After assembly the camera gimbal of our inspection ball gets a last fine trim about its vertical axis. We want a small weight for that, between 0.8 and 1.5 g, which a fitter can take off and change.

It sits on the flat end of a slanted boss, 9 mm across, on a printed nylon lid. Where the boss's end dips into the lid, a recess of 9.4 mm diameter leaves room. The boss's end is the datum, with a 1.7 mm pilot hole in its middle for a tapping screw of 2.2 × 9.5 mm, whose head is 4.2 mm across and 1.8 mm high. The screw should bite at least 4 mm into the nylon.

The camera swings past closely: nothing, the screw's head included, may stand more than 8.5 mm above the boss's end. It is in plain view under a clear dome, in dry air. Twenty a year.

At this size the mass picks the material. A cylinder of 9 mm diameter and 8 mm length, less its holes, has about 400 mm³. In aluminium that is 1.1 g; in steel it would be over 3 g, too much for the fine trim.

The 9 mm diameter matches the boss and clears the 9.4 mm recess. The 8 mm length stays below the camera's path.

A 2.4 mm hole passes the screw. A counterbore, 6 mm across and 3 mm deep, sinks the head 1.2 mm below the top, so nothing stands proud. It leaves 5 mm under the head, and so 4.5 mm of the 9.5 mm screw bites into the nylon.

All of it is round about one axis, so it is turned from bar, drilled and counterbored, then faced where it seats. The top edge has a 0.3 mm chamfer.

The model, in CadQuery:

```python
"""Trim weight."""

import cadquery as cq

CLEAR = {2: 2.4, 3: 3.4, 4: 4.5, 5: 5.5, 6: 6.6}
EDGE = 0.3  # chamfer on the outer top edge
WEIGHT_D = 9
WEIGHT_L = 8
WEIGHT_SEAT_D, WEIGHT_SEAT_Z = 6, 5

weight = (
    cq.Workplane("XY")
    .circle(WEIGHT_D / 2)
    .extrude(WEIGHT_L)
    .faces(">Z")
    .edges()
    .chamfer(EDGE)
    .faces(">Z")
    .workplane()
    .cboreHole(CLEAR[2], WEIGHT_SEAT_D, WEIGHT_L - WEIGHT_SEAT_Z)
)

result = weight
```
